- Job: ties the two long sides of a welded cutting table together. One part serves at two levels.
- It is welded between upright steel faces 1,510 mm apart.
- Upper level, five places: the faces are 160 mm high, from 536 to 696 mm above the floor. Their edges are rounded to 8 mm radius, so they are flat only from 544 to 688 mm. The part's top must lie at 616 mm and carry four upright 4 mm combs, at 235 and 710 mm each side of the middle.
- Lower level, four places: the faces are legs 80 mm wide that start 72 mm above the floor. The top must lie at 210 mm and carry the slag trays' runners.
- Worst load: 750 N downwards, at the upper level, with a heavy plate on the bed.
- Hot dross falls on it.
- 1,080 a year.

A tie that also carries a bed wants depth and little weight, so this is S235 hollow section, 40 × 80 × 3 mm, set on edge and sawn square to 1,510 mm.

If all 750 N stood at mid-span, the moment would be 750 × 1,510/4 = 283 N m. Over a section modulus of 12,200 mm³, taken through the vent hole, that is 23 MPa, and the sag is under 0.5 mm. The real load, spread over four combs, does less.

At 80 mm deep the tube's underside is level with the bottom of the upper faces, where their rounded edge curves away. There the square end stands off by 1.8 mm at the inside of the tube's bottom wall and by 8 mm at the outside, and this gap must be filled with weld, best with the frame turned over. At the lower level the tube stays within the leg. Its 40 mm width leaves 20 mm of leg on each side for the weld.

Welding closes both ends. A 5 mm hole in the middle of the underside lets the hot air out, which would otherwise blow through the last of the weld. Underneath, it also stays clear of falling dross.

CAD program (CadQuery, mm):

```python
"""Cross tube. It lies along x with z up; the origin is the middle of the tube, not the floor."""

import cadquery as cq

SIDE_W = 80
SIDE_X = 795
INSIDE_X = SIDE_X - SIDE_W / 2
TIE_W = 40
TIE_H = 80
TIE_WALL = 3


def box_section(w, h, wall, length):
    """Hollow section along x, with corners of two walls' radius."""
    outer = cq.Workplane("XY").box(length, w, h).edges("|X").fillet(2 * wall)
    inner = (
        cq.Workplane("XY")
        .box(length, w - 2 * wall, h - 2 * wall)
        .edges("|X")
        .fillet(wall)
    )
    return outer.cut(inner)


length = 2 * INSIDE_X

vent = cq.Workplane("XY", origin=(0, 0, -TIE_H / 2)).circle(5 / 2).extrude(TIE_WALL)  # weld vent
tube = box_section(TIE_W, TIE_H, TIE_WALL, length).cut(vent)

result = tube
```
